Four posts hold the bottom plate and the deck of a small drone apart, two at the nose and two at the tail.

- The plates' facing sides are 21.5 mm apart.
- An M3 screw enters from each end through a 3.2 mm hole in the plate, and reaches 5.3 to 5.5 mm into the post.
- Each screw is tightened to about 1 kN. The plates are phenolic laminate and must not be crushed.
- Camera brackets slide over the nose pair from one end before the deck goes on, so the outside must be plain and round.
- Mass counts, since the posts fly.
- Yearly need: 2,000.

A round post with a thread at each end is bar work, so it is turned from 6061 aluminium, which is light and taps well.

The length is the plates' gap, 21.5 mm. I choose a diameter of 6 mm. After a 0.3 mm chamfer, the end face bears on a ring from 3.2 to 5.4 mm, about 15 mm². At 1 kN that is 67 MPa, which the laminate takes flatwise.

A thread right through would be seven diameters long and slow to tap. Instead the 2.5 mm tapping bore goes through, and M3 is cut 8 mm deep from each end. That leaves at least 2.5 mm beyond the screw's tip, and 5.5 mm of plain bore in the middle. The chamfers also lead the camera brackets on.

The part in CadQuery (millimetres):

```python
"""Long standoff. Tapped from both ends, with the tapping drill's bore between the threads."""

import cadquery as cq

ARM_T, PLATE_T, POST_H = 7, 2.5, 12
Z_FLOOR = -ARM_T
Z_DECK = PLATE_T
Z_ROOF = Z_DECK + POST_H
BAY_H = Z_ROOF - Z_FLOOR
M3_TAP = 2.5
POST_D, POST_THREAD = 6, 8
LEAD_IN = 0.3

post = (
    cq.Workplane("XY")
    .circle(POST_D / 2)
    .extrude(BAY_H)
    .edges("%CIRCLE")
    .chamfer(LEAD_IN)
    .faces(">Z")
    .workplane()
    .hole(M3_TAP)
    .faces("<Z")
    .workplane()
    .hole(3, POST_THREAD)
    .faces(">Z")
    .workplane()
    .hole(3, POST_THREAD)
)

result = post
```
